Two guide rails carry a router's bridge along the top of each hollow side beam. The beam's 20 mm top plate would dip under the rails between the cross ribs, so each rail needs a support beneath the plate.

1. The support meets the underside of the top plate. The beam is 425 mm high inside.
2. One piece serves half a beam, 3,840 mm, and is butt-welded to its twin at the beam's middle.
3. Cross ribs stand at -1,235, -445, 925 and 1,715 mm from the piece's middle. They will be slotted to let it through.
4. One guide block presses down with up to 12 kN anywhere along the rail.
5. Sag between ribs stays below 0.2 mm.
6. Our machines take lengths up to 4 m.
7. Number needed: 96 a year.

Depth buys stiffness cheapest, so this is a plate on edge: 3,840 x 300 x 12 mm, laser-cut from S235 and within the 4 m limit.

The longest gap between ribs is 1,370 mm. Taken alone and simply supported, the strip has I = 12 x 300³ / 12 = 27 x 10⁶ mm⁴. It sags 12,000 x 1,370³ / (48 x 210,000 x 27 x 10⁶) = 0.11 mm. At half the depth the sag would be eight times that, 0.9 mm, and would miss the limit. Bending stress is only 23 MPa.

The gap across the beam's middle is 1,370 mm too, with the joint between the twins halfway along it. The sum holds there only if the butt weld goes through the full thickness over the whole 300 mm. In 12 mm plate that takes bevels on the two ends that meet; they are ground on after cutting and not drawn. Unwelded, each end would hang 685 mm past its last rib and sag at least 12,000 x 685³ / (3 x 210,000 x 27 x 10⁶) = 0.23 mm, over the limit.

The 300 mm depth leaves 125 mm of each rib uncut below the slot. The strip has no holes or notches, because the ribs carry the slots.

The model, in CadQuery:

```python
"""Beam stringer, drawn lying flat.

X runs along the beam from the piece's middle; the edge at y = 0 meets the top plate, and -Y is down.
"""

import cadquery as cq

WALL = 10
PLATE = 12
BEAM_L = 7700
STRINGER_H = 300

BEAM_HALF = BEAM_L / 2 - WALL

result = (
    cq.Workplane("XY")
    .center(0, -STRINGER_H / 2)
    .rect(BEAM_HALF, STRINGER_H)
    .extrude(PLATE)
)
```
